A sliding cabinet door needs a post on each side of its opening to hold the plastic guide, a shaft plate and, on the left, the motor's bracket.

Datum: the corner column's inner face and the guide's mid height. The guide, 840 mm long, stands against the front of the post with its mouth 105 mm from the column. Its four screws are 83 mm from the column, at heights of ±45 and ±365 mm. Two stop screws are 98.5 mm out, at ±406 mm. The left bracket has two screws 55 mm out, 6.5 mm below and 51.5 mm above the datum. On both sides the shaft plate, 4 mm thick and 44 mm high, stands on the front of the post, 70 to 74 mm from the column and centred 14.5 mm above the datum; its bush is 47.5 mm in front of the post. The column offers three screw holes 17.5 mm behind the guide's seating plane, at 0 and ±385 mm.

The plates of a lever track pass 35 mm behind that plane. Expect 50 N from someone leaning on the door, and 590 N up or down at the shaft plate if a rack jams. 400 a year.

The guide needs a flat front and the column a flat side, so the post is a simple angle. It is laser cut from 2 mm DC01, folded once and powder coated after the shaft plate is welded on.

The front leg is 105 mm wide and ends at the guide's mouth. The side leg is 28 mm deep: the column screws sit 17.5 mm back, and 7 mm remains to the lever track's plates. The post is 850 mm long, 5 mm more than the guide at each end.

Guide and stop holes are 5.3 mm, so the screws pass through and bite in the guide. Column and bracket holes are 3.8 mm, for 4.8 mm tapping screws that cut their thread in the 2 mm sheet.

The guide and column holes are symmetrical about mid height. One shape, turned over, therefore serves both sides; on the right the two bracket holes stay empty. The left posts are turned over before welding: the shaft plate sits 14.5 mm above mid height on both sides, so a welded post fits one side only.

CAD program (build123d, mm):

```python
"""Door post. The right post about its mid height; the left one is the same, turned over."""

from build123d import *

FRAME = 2
PILOT = 3.8  # for ST4.8 screws in steel sheet
PASS = 5.3  # ST4.8 clearance
INNER = 883  # from the middle to the columns
DOOR_Y = -440
POST_Y, POST_X, POST_MIDDLE, POST_L = -421.5, 778, 1170.5, 850
POST_SCREWS = [(-404, POST_MIDDLE + z) for z in (-385, 0, 385)]
DOOR_GUIDE_SCREW_X = 800
DOOR_GUIDE_SCREWS = (-365, -45, 45, 365)
DOOR_STOPS = [(784.5, z) for z in (-406, 406)]  # screws across the grooves: under the shut door, and 4 over the open one
GUIDE_HOLES = [(DOOR_GUIDE_SCREW_X, z) for z in DOOR_GUIDE_SCREWS] + DOOR_STOPS
MODULE = 2
PINION_TEETH = 17
RACK_LINE = 12
PINION_R = MODULE * PINION_TEETH / 2
PINION_AT = (DOOR_Y - RACK_LINE - PINION_R, 1185)  # y, z
DOOR_MOTOR_X = 847
BRACKET_SCREWS = [(19, v) for v in (-21, 37)]  # in from the motor's face, above its axis


def folded(face, t, r=None):
    """Section of a sheet folded at right angles: one face runs through the corners, the metal lies to its left; inside radii are r, or else t."""
    face, r = [Vector(p) for p in face], r or t
    left = [(b - a).normalized().rotate(Axis.Z, 90) for a, b in zip(face, face[1:])]
    back = [face[0] + left[0] * t, *(p + (u + v) * t for p, u, v in zip(face[1:], left, left[1:])), face[-1] + left[-1] * t]
    with BuildSketch() as section:
        Polygon(*face, *reversed(back), align=None)
        for on_face, on_back, u, v in zip(face[1:], back[1:], left, left[1:]):
            outside, inside = (on_face, on_back) if u.cross(v).Z > 0 else (on_back, on_face)
            fillet(section.vertices().sort_by_distance(inside)[0], r)
            fillet(section.vertices().sort_by_distance(outside)[0], r + t)
    return section.sketch


face = [(INNER, 28), (INNER, 0), (POST_X, 0)]
with BuildPart() as post:
    extrude(folded([(x - INNER, y) for x, y in reversed(face)], FRAME), POST_L / 2, both=True)
    with BuildSketch(Plane.YZ):
        with Locations(*[(y - POST_Y, z - POST_MIDDLE) for y, z in POST_SCREWS]):
            Circle(PILOT / 2)
    extrude(amount=-FRAME, mode=Mode.SUBTRACT)
    with BuildSketch(Plane.XZ):
        with Locations(*[(x - INNER, z) for x, z in GUIDE_HOLES]):
            Circle(PASS / 2)
        with Locations(*[(DOOR_MOTOR_X - w - INNER, POST_MIDDLE - PINION_AT[1] - v) for w, v in BRACKET_SCREWS]):
            Circle(PILOT / 2)
    extrude(amount=-FRAME, mode=Mode.SUBTRACT)

result = post.part
```
